- Carries two folding blades on top of a drone's motor.
- Datum: the motor bell's flat top, 58 mm across, on the rotor's axis.
- The bell has a centring spigot, 19.98 mm in diameter and 3 mm high, and four M4 threads at x = ±20, y = ±10 mm.
- The motor's centre screw and its 18 mm washer rise to 10.6 mm above the datum. The blade roots sweep just above this part and must clear all screws.
- The blades pivot at y = ±40 mm, each on a 12 mm steel sleeve held by an M6 screw from above. A separate bar joins the tops of the sleeves.
- At 3,300 rpm each blade pulls outward with 3.8 kN. With lift bending the blade upward, this part takes up to about 5 kN.
- The screws must not carry that pull.
- Balance matters. Wet service, 6,000 a year.

About 5 kN at each pivot settles the material. The sleeve sits in a 12.02 mm counterbore 2.5 mm deep, so it bears on 30 mm² at about 170 MPa. That is near the yield of a die-cast alloy, but well inside 7075-T6. With the sleeve let in, the M6 screw only clamps.

The body is a 28 mm wide bar with round ends, 11 mm high. That height puts its top 0.4 mm above the centre screw's head, so the blade roots pass over it. A 58 mm flange matches the bell. It is only 5 mm thick, which sinks the M4 heads below the top face as well.

A 20 mm bore locates on the spigot and leaves room for the washer and centre screw. Bore, pivots and outline are milled in one set-up, which keeps the two blades at equal radius. The part is then turned over and faced, and anodised. Fillets of 6 mm blend bar and flange.

The part in build123d (millimetres):

```python
"""Propeller hub. Z = 0 lies on the rotor's axis, 84 mm below the bell's flat top."""

from build123d import *

CLEAR = {3: 3.4, 4: 4.5, 5: 5.5, 6: 6.6}  # clearance holes
BELL_TOP = 84
BELL_FLAT_D = 58
HUB_SCREWS = [(x, y) for x in (-20, 20) for y in (-10, 10)]
HUB_W = 28
HUB_H = 11
HUB_FLANGE = 5
HUB_BORE = 20
PIVOT_R = 40
PIVOT_SLEEVE_D = 12
HUB_SEAT = 2.5
HUB_TOP = BELL_TOP + HUB_H
BOTH = (1, -1)
HUB_FILLET, HUB_TAP, SLEEVE_SEAT = 6, 6, PIVOT_SLEEVE_D + 0.02

with BuildPart() as hub:
    with BuildSketch(Plane.XY.offset(BELL_TOP)) as plan:
        SlotCenterToCenter(2 * PIVOT_R, HUB_W, rotation=90)
        Circle(BELL_FLAT_D / 2)
        fillet(plan.vertices().filter_by(lambda v: abs(v.Y) < PIVOT_R - 1 and abs(v.Y) > 1), HUB_FILLET)
    extrude(amount=HUB_FLANGE)
    with BuildSketch(Plane.XY.offset(BELL_TOP)):
        SlotCenterToCenter(2 * PIVOT_R, HUB_W, rotation=90)
    extrude(amount=HUB_H)
    Hole(HUB_BORE / 2)
    with Locations(HUB_SCREWS):
        Hole(CLEAR[4] / 2)
    with Locations([(0, s * PIVOT_R, HUB_TOP) for s in BOTH]):
        CounterBoreHole(HUB_TAP / 2, SLEEVE_SEAT / 2, HUB_SEAT)

result = hub.part
```
